- Middle of a ground station's rain cover; lifts off for service. 60 a year, outdoors.
- Datum: station centre on the ground; x along it, y to the rear, z up.
- End pieces join at x = ±290. Their inner section runs from y −213.5, z 12 up to z 327, at 30° to z 438.5, back to y 213.5 and down to z 12.
- The chassis's front panel fills x ±264 up to z 316. Its rear lip has M4 threads at x −250, 0, 250, z 32.
- Touch screen on the slope: body 226 x 150, M3 threads at ±121, ±83 from its middle.
- Rear wall: a 23 mm cable shank travels ±156 about x −40 at z 349.6.
- Air louvres, with openings 250 x 126 at x −40, z 170 and 86 x 290 at x 226, z 222; their M4 screws lie at ±136, ±70 and at ±54, ±152 from the middles.
- Grips bolt through into the winch frame at x −232 and 152, z 110 and 230.
- Earth screw M6 at x 250, z 410.

Rain decides the main point: roof, slope, front strips and rear wall should have no seams between them. I bend them from one blank of 1.5 mm 5052-H32, about 1.2 m long before bending, at 2 mm inside radius. Only the two ends are left to weld.

All openings are laser-cut in the flat, so they need no later setting. The screen opening is 227 x 151 mm, 0.5 mm clear all round. The cable slot is 344 x 28 mm, which leaves 4 mm beyond the shank at each end of its travel.

At the front only two strips come down beside the panel, 1 mm clear of it, so the hood lifts straight up once the mains plug, its screws, the grips and the cable's shank are out. The leads to its screen and earth screw end inside, out of reach until then: they need 150 mm of slack, so that they can be taken off while a second person holds the hood that far up. The grips' screws pass through into the winch frame, so the thin sheet does not carry the station. It is powder-coated after welding, with the inner face masked 30 mm across round the earth screw's hole: the earth lug needs bare metal, as paint would insulate the cover.

The model, in build123d:

```python
"""Station hood."""

from collections import namedtuple
from math import acos, asin, cos, pi, radians, sin, tan
from build123d import *

X = Vector(1, 0, 0)
Z = Vector(0, 0, 1)
BOTH = (1, -1)
CLEAR = {3: 3.4, 4: 4.5, 5: 5.5, 6: 6.6, 8: 9}  # ISO 273 medium


def mirrored(half):
    """A symmetric outline from its corners on the +x side."""
    return [*half, *[(-c[0], *c[1:]) for c in reversed(half) if c[0]]]


SHEET = 1.5
STATION_HALF, STATION_Y, STATION_FOOT, EAVE, ROOF, SLOPE = 290, 213.5, 12, 327, 438.5, 30
SHEET_BEND = 2
PANEL_HALF = 264
PANEL_TOP = 316
RIDGE = -STATION_Y + (ROOF - EAVE) / tan(radians(SLOPE))
SLOPE_LONG = (ROOF - EAVE) / sin(radians(SLOPE))
SCREEN_CUT = (226, 150, 28)
SCREEN_SCREW_AT = [(121 * s, 83 * t) for s in BOTH for t in BOTH]
REAR_SCREW_X = (-250, 0, 250)
COVER_SCREW_Z = 32
LOUVRES = {"Filter louvre": (284, 160), "Tall louvre": (120, 324)}
LOUVRE_RIM = 17
COVER_EARTH_AT = (250, 410)
DRUM_X = -40
DRUM_AXIS = (58, 208)
CHEEK_AT = 187
CHEEK = 10
HANDLE_Z = (110, 230)
BELT_PITCH = 5
DRIVE_BELT, GUIDE_BELT = (90, 18, 135), (24, 48, 115)  # teeth on the drum, on the other shaft, in the belt
EYE_Y = -38
SLIDE_BLOCK = (61.4, 32, 19.7)
GUIDE_TRAVEL = CHEEK_AT - SLIDE_BLOCK[0] / 2
OUTLET_SLOT = (round(2 * GUIDE_TRAVEL) + 31, 28)
VENTS = {"Filter louvre": (DRUM_X, 170), "Tall louvre": (226, 222)}  # x, z in the rear wall


def belt_centres(first, second, teeth):
    r1, r2, centres = first * BELT_PITCH / (2 * pi), second * BELT_PITCH / (2 * pi), teeth * BELT_PITCH / 3
    for _ in range(12):
        lean = asin((r1 - r2) / centres)
        centres = (teeth * BELT_PITCH - r1 * (pi + 2 * lean) - r2 * (pi - 2 * lean)) / (2 * cos(lean))
    return centres


SERVO_ANGLE, GUIDE_ANGLE = 232.5, 66
SERVO_AXIS, GUIDE_AXIS = [(DRUM_AXIS[0] + belt_centres(*belt) * cos(radians(a)), DRUM_AXIS[1] + belt_centres(*belt) * sin(radians(a))) for belt, a in ((DRIVE_BELT, SERVO_ANGLE), (GUIDE_BELT, GUIDE_ANGLE))]
EXIT_Z = GUIDE_AXIS[1] + EYE_Y


def outline(corners):
    """A face through corners (x, y), or (x, y, radius) where they are rounded."""
    points, edges, spans = [Vector(c[0], c[1]) for c in corners], [], []
    for k, corner in enumerate(corners):
        here, radius = points[k], corner[2] if len(corner) > 2 else 0
        back, on = (points[k - 1] - here).normalized(), (points[(k + 1) % len(points)] - here).normalized()
        half = acos(max(-1, min(1, back.dot(on)))) / 2
        reach = radius / tan(half)
        spans.append((here + back * reach, here + (back + on).normalized() * (radius / sin(half) - radius) if radius else None, here + on * reach))
    for k, (start, middle, end) in enumerate(spans):
        if middle is not None:
            edges.append(Edge.make_three_point_arc(start, middle, end))
        if (end - spans[(k + 1) % len(spans)][0]).length > 1e-6:
            edges.append(Edge.make_line(end, spans[(k + 1) % len(spans)][0]))
    face = Face(Wire(edges))
    return face if face.normal_at().Z > 0 else -face


Panel = namedtuple("Panel", "face parent a b angle radius", defaults=(None,) * 5)


def bend_line(panel):
    a, b = Vector(*panel.a), Vector(*panel.b)
    return Location(Plane((a + b) / 2, x_dir=b - a, z_dir=Z)), (b - a).length


def setback(angle, radius):
    return radius * tan(radians(abs(angle)) / 2)


def fold(panels, thick, plane):
    """Adds the panels and their bends to the piece being built."""
    frames = []
    for panel in panels:
        frame = Location(plane)
        if panel.parent is not None:
            line, wide = bend_line(panel)
            root, axis_z = frames[panel.parent] * line, thick + panel.radius if panel.angle > 0 else -panel.radius
            section = Face(Wire.make_polygon([(-wide / 2, 0, 0), (wide / 2, 0, 0), (wide / 2, 0, thick), (-wide / 2, 0, thick)]))
            add(root * Solid.revolve(section, abs(panel.angle), Axis((0, 0, axis_z), X if panel.angle > 0 else -X)))
            frame = root * Pos(0, 0, axis_z) * Rot(panel.angle, 0, 0) * Pos(0, 0, -axis_z)
        extrude(frame * panel.face, amount=thick, dir=Plane(frame).z_dir)
        frames.append(frame)


def pierce(d, places):
    """Round holes in the sketch being built."""
    with Locations(*places):
        Circle(d / 2, mode=Mode.SUBTRACT)


def shifted(places, to):
    return [(to[0] + x, to[1] + y) for x, y in places]


def louvre_screws(name):
    return [(s * (LOUVRES[name][0] / 2 - 6), t * (LOUVRES[name][1] / 2 - 10)) for s in BOTH for t in BOTH]


def louvre_cut(name, at):
    with BuildSketch() as cut:
        with Locations(at):
            RectangleRounded(*[size - 2 * LOUVRE_RIM for size in LOUVRES[name]], 4)
            with Locations(*louvre_screws(name)):
                Circle(CLEAR[4] / 2)
    return cut.sketch


CHEEK_X = {s: DRUM_X + s * (CHEEK_AT + CHEEK / 2) for s in BOTH}


def hood_panels():
    """The cover's middle: roof, slope, the strips beside the front panel, and the rear wall. The roof's y runs toward the front."""
    half, square, ridge, eave = STATION_HALF, setback(90, SHEET_BEND), setback(SLOPE, SHEET_BEND), setback(90 - SLOPE, SHEET_BEND)
    front, rear, slope_long = -RIDGE - ridge, square - STATION_Y, SLOPE_LONG - ridge - eave
    with BuildSketch() as slope:
        Rectangle(2 * half, slope_long, align=(Align.CENTER, Align.MIN))
        with Locations((0, SLOPE_LONG / 2 - ridge)):
            RectangleRounded(SCREEN_CUT[0] + 1, SCREEN_CUT[1] + 1, 2, mode=Mode.SUBTRACT)
        pierce(CLEAR[3], shifted(SCREEN_SCREW_AT, (0, SLOPE_LONG / 2 - ridge)))
    down, band = EAVE - eave - STATION_FOOT, EAVE - eave - PANEL_TOP - 1
    strips = outline(mirrored([(half, 0), (half, down), (PANEL_HALF + 1, down), (PANEL_HALF + 1, band, 1)]))

    def on_rear(x, z):
        return -x, ROOF - square - z

    with BuildSketch() as back:
        Rectangle(2 * half, ROOF - square - STATION_FOOT, align=(Align.CENTER, Align.MIN))
        with Locations(on_rear(DRUM_X, EXIT_Z)):
            SlotOverall(*OUTLET_SLOT, mode=Mode.SUBTRACT)
        pierce(CLEAR[4], [on_rear(x, COVER_SCREW_Z) for x in REAR_SCREW_X])
        pierce(CLEAR[6], [on_rear(*COVER_EARTH_AT), *[on_rear(x, z) for x in CHEEK_X.values() for z in HANDLE_Z]])
        for name, at in VENTS.items():
            add(louvre_cut(name, on_rear(*at)), mode=Mode.SUBTRACT)
    return [Panel(outline(mirrored([(half, rear), (half, front)]))), Panel(slope.sketch, 0, (-half, front), (half, front), SLOPE, SHEET_BEND),
            Panel(strips, 1, (-half, slope_long), (half, slope_long), 90 - SLOPE, SHEET_BEND), Panel(back.sketch, 0, (half, rear), (-half, rear), 90, SHEET_BEND)]


HOOD_PLANE = Plane((0, 0, ROOF + SHEET), x_dir=X, z_dir=-Z)

with BuildPart() as hood:
    fold(hood_panels(), SHEET, HOOD_PLANE)

result = hood.part
```
